- One quarter of the middle of a bakeable ultra-high-vacuum chamber with six arms.
- Datum: the chamber's centre. The main tube's axis is x; this quarter's own branch points along z.
- It meets the next quarter on each side, on the two planes through x that lie 45° either side of z.
- Arm tubes, 152.4 mm outside and 146.4 inside, butt against it. One closes on its branch at z = 83. Two more lie along x, with their ends at x = 83 and -83, each shared by all four quarters.
- Vacuum inside, 1 bar outside, bakes to 200 °C. No pocket may trap gas on the vacuum side.
- 100 a year, made in a vacuum-equipment works.

A six-armed body cut from solid would be mostly chips, so I press it in quarters from 3 mm 304L sheet. The 45° seams run between the branches, so each quarter carries one whole collar and one die serves all 100 a year.

A pilot hole in the blank is pulled up to form the collar. That moves the branch's weld off the saddle curve and onto a flat circle at 83, where a square-cut tube fits.

The collar's root has a radius of 6 mm outside and 9 inside, which keeps the wall even. At the crown, 83 - 76.2 - 6 leaves 0.8 mm of straight collar below the seam.

Pressing does not leave true edges. All five weld edges are therefore milled afterwards in one holding, so that they agree with each other.

In the plain tube the air causes only 0.1 x 76.2 / 3 = 2.5 MPa. The collar's root carries more, and is to be tested.

The part in CadQuery (millimetres):

```python
"""Centre shell. A quarter of the main tube with a pulled collar; four are welded edge to edge round the chamber's centre, the origin."""

import cadquery as cq

REACH = 167
ARM_D = 152.4
ARM_WALL = 3
SEAM_REACH, COLLAR_BLEND = 83, 6  # the ring seams between the four shells and the arm tubes; the root of a shell's collar


def blended_tee(inset, reach):
    """The crown of a tube along x with a branch along z, that far under the chamber's skin."""
    r = ARM_D / 2 - inset
    # the cylinders' seam lines are turned away from the edges to be blended
    tube = (
        cq.Workplane("YZ", origin=(-reach, 0, 0))
        .circle(r)
        .extrude(2 * reach)
        .rotate((0, 0, 0), (1, 0, 0), -90)
    )
    branch = cq.Workplane("XY").circle(r).extrude(reach).rotate((0, 0, 0), (0, 0, 1), 90)
    crown = cq.Workplane("XY", origin=(0, 0, ARM_D / 4)).box(
        4 * REACH, 4 * REACH, 4 * REACH, centered=(True, True, False)
    )
    return tube.union(branch).intersect(crown).edges("%ELLIPSE").fillet(COLLAR_BLEND + inset)


quarter = (
    cq.Workplane("YZ", origin=(-REACH, 0, 0))
    .polyline([(0, 0), (REACH, REACH), (-REACH, REACH)])
    .close()
    .extrude(2 * REACH)
)

result = blended_tee(0, SEAM_REACH).cut(blended_tee(ARM_WALL, REACH)).intersect(quarter)
```
